- Floor and ends of a bench-top box for an air pump.
- Datum: middle of the box's front lower edge; x right, y back, z up, in mm.
- A folded cover closes top and sides. Inside it is 157.6 wide and 98.8 high; it is 255 long. M3 screws enter from its sides at y 13 and 242, z 9.
- Pump: 0.7 kg, on four rubber mounts 15 high with M4 threads, at x ±38, y 92 and 188. It reaches 89 above the floor and needs spanners at its hoses.
- M10 air inlet through the front at x -52, z 20. M10 outlet at x 50, z 70 and M16 cable gland at x 20, z 25, both through the rear.
- Stick-on feet below. Laboratory bench, splashes.
- 150 a year.

Everything that carries a fitting belongs on one piece, so that the pump can be piped, wired and run before the cover goes on. I fold floor, front and rear from one 1.52 mm steel blank, laser-cut with all its holes, and powder-coat it.

The ends rise to z 98.6, 0.2 mm under the cover's top. They are 157.2 mm wide, so the cover slides over them with 0.2 mm a side.

Along the sides the floor turns up only 18 mm. That stiffens it under the pump and gives the cover's screws something to hold, while hands and spanners still reach the hoses. Its 4.2 mm holes take self-clinching M3 nuts.

The mounts' holes are 4.5 mm, for M4 screws from below. Inlet and outlet have 10.2 mm holes, and the gland 16.2. The corners are left unwelded, since the cover laps them.

The part in CadQuery (millimetres):

```python
"""Box base."""

import cadquery as cq

THIN = 1.21
SHEET = 1.52
CLEAR = {3: 3.4, 4: 4.5}
CLINCH = {3: (4.2, 6.3, 1.5), 4: (5.4, 7.9, 2), 6: (8.7, 11, 4)}  # self-clinching nuts: shank, body, height
BOX_W, BOX_D, BOX_H, BOX_UPSTAND = 160, 255, 100, 18
BOX_SCREWS = [(y, 9) for y in (13, BOX_D - 13)]  # y and z, on both sides
BOX_INTAKE, BOX_OUTLET, BOX_CORD = (-52, 20), (50, 70), (20, 25)  # x and z
GLAND_THREAD = (16, 1.5, 8)
AIR_PUMP = (0, 140, SHEET)
AIR_HOLES = (76, 96)


def block(x, y, z, bottom=0):
    """A block centred on the box's length and width, standing on bottom."""
    return cq.Workplane("XY", origin=(0, BOX_D / 2, bottom)).box(x, y, z, centered=(True, True, False))


half, high = BOX_W / 2 - THIN, BOX_H - THIN - 0.2

# floor with the front and back walls
width = 2 * half - 4 * SHEET
ends = (
    block(width, BOX_D, high)
    .edges("|X and <Z").fillet(2 * SHEET)
    .cut(block(width, BOX_D - 2 * SHEET, high, SHEET).edges("|X and <Z").fillet(SHEET))
)

# floor with the side upstands
depth = BOX_D - 6 * SHEET
sides = (
    block(2 * half, depth, BOX_UPSTAND)
    .edges("|Y and <Z").fillet(2 * SHEET)
    .cut(block(2 * half - 2 * SHEET, depth, BOX_UPSTAND, SHEET).edges("|Y and <Z").fillet(SHEET))
)

base = ends.union(sides)

# full-width front and back panels
panel = (
    cq.Workplane("XY", origin=(0, 0, 3 * SHEET))
    .box(2 * half - 0.4, SHEET, high - 3 * SHEET, centered=(True, False, False))
    .edges("|Y").fillet(1.2)
)
base = base.union(panel).union(panel.translate((0, BOX_D - SHEET, 0)))

# screw holes through both side upstands
base = base.cut(
    cq.Workplane("YZ", origin=(-half, 0, 0))
    .pushPoints(BOX_SCREWS)
    .circle(CLINCH[3][0] / 2)
    .extrude(2 * half)
)

# air pump mounting holes
base = base.cut(
    cq.Workplane("XY", origin=AIR_PUMP)
    .rarray(*AIR_HOLES, 2, 2)
    .circle(CLEAR[4] / 2)
    .extrude(-SHEET)
)

# air intake in front, air outlet and cord gland at the back
front = cq.Workplane("XZ")
back = cq.Workplane("XZ", origin=(0, BOX_D, 0))
base = (
    base
    .cut(front.pushPoints([BOX_INTAKE]).circle(10.2 / 2).extrude(-SHEET))
    .cut(back.pushPoints([BOX_OUTLET]).circle(10.2 / 2).extrude(SHEET))
    .cut(back.pushPoints([BOX_CORD]).circle((GLAND_THREAD[0] + 0.2) / 2).extrude(SHEET))
)

result = base
```
